A mixing head hangs in a split clamp at the end of a waterjet wrist. You're designing the removable half.

The head is a Ø30 cylinder, held over 24 mm of height between a shoulder above and a nut below. The fixed half ends in a flat, 0.5 mm beyond the cylinder's axis on its own side and 56 mm wide. It has two M5 threads, 12 mm deep, 21 mm either side of the axis at mid-height. The design load is a snag at the very top of the head with the tilt drive at peak torque, which tips the head sideways with about 64 N m. At full lean your side faces the plate, so stay within 25 mm of the axis there. It's wet and gritty, and the cap comes off for service. Make 40 a year.

The cap must pull a Ø30 cylinder tight against the other half and survive spray, so it is 316, milled standing to its section, then faced to 24 mm and drilled.

Its flat stops 0.5 mm short of the axis. With the other half that leaves a 1 mm gap, so the screws grip the head before the halves can meet. The ears are 14 mm thick and have Ø5.5 holes for M5 screws. Behind the bore a crown rises to 21 mm from the axis, leaving a 6 mm wall and 4 mm of the room towards the plate. Coves of 4.5 mm radius join crown and ears, and end just short of the screw heads.

A tipping moment of 64 N m over the clamp's height becomes a pair of forces of about 64 / 0.016 = 4 kN. On 12 × 30 mm that is 11 MPa, shared with the other half.

The model, in build123d:

```python
"""Clamp cap."""

from build123d import *

CLEAR = {3: 3.4, 4: 4.5, 5: 5.5, 6: 6.6, 8: 9}
HOLDER_W = 56
CLAMP_T = 24
CLAMP_GAP = 0.5
CAP_EAR, CAP_CROWN, CAP_WAIST, CAP_CROWN_W, CAP_COVE, CLAMP_SCREW_Y = -14.5, -21, 14.5, 8.5, 4.5, 21
MIXER_D = 30
DOWN = (Align.CENTER, Align.CENTER, Align.MAX)


def hole(d, depth):
    Cylinder(d / 2, depth, align=DOWN, mode=Mode.SUBTRACT)


CAP_SCREW_PLACES = [Pos(CAP_EAR, side * CLAMP_SCREW_Y, -CLAMP_T / 2) * Rot(0, -90, 0) for side in (-1, 1)]

side = [(-CLAMP_GAP, HOLDER_W / 2), (CAP_EAR, HOLDER_W / 2), (CAP_EAR, CAP_WAIST), (CAP_CROWN, CAP_CROWN_W)]
with BuildPart() as cap:
    with BuildSketch() as plan:
        Polygon(*side, *[(x, -y) for x, y in side[::-1]], align=None)
        fillet([v for v in plan.vertices() if abs(abs(v.Y) - CAP_WAIST) < 0.1], CAP_COVE)
        Circle(MIXER_D / 2, mode=Mode.SUBTRACT)
    extrude(amount=-CLAMP_T)
    with Locations(CAP_SCREW_PLACES):
        hole(CLEAR[5], -CAP_EAR)

result = cap.part
```
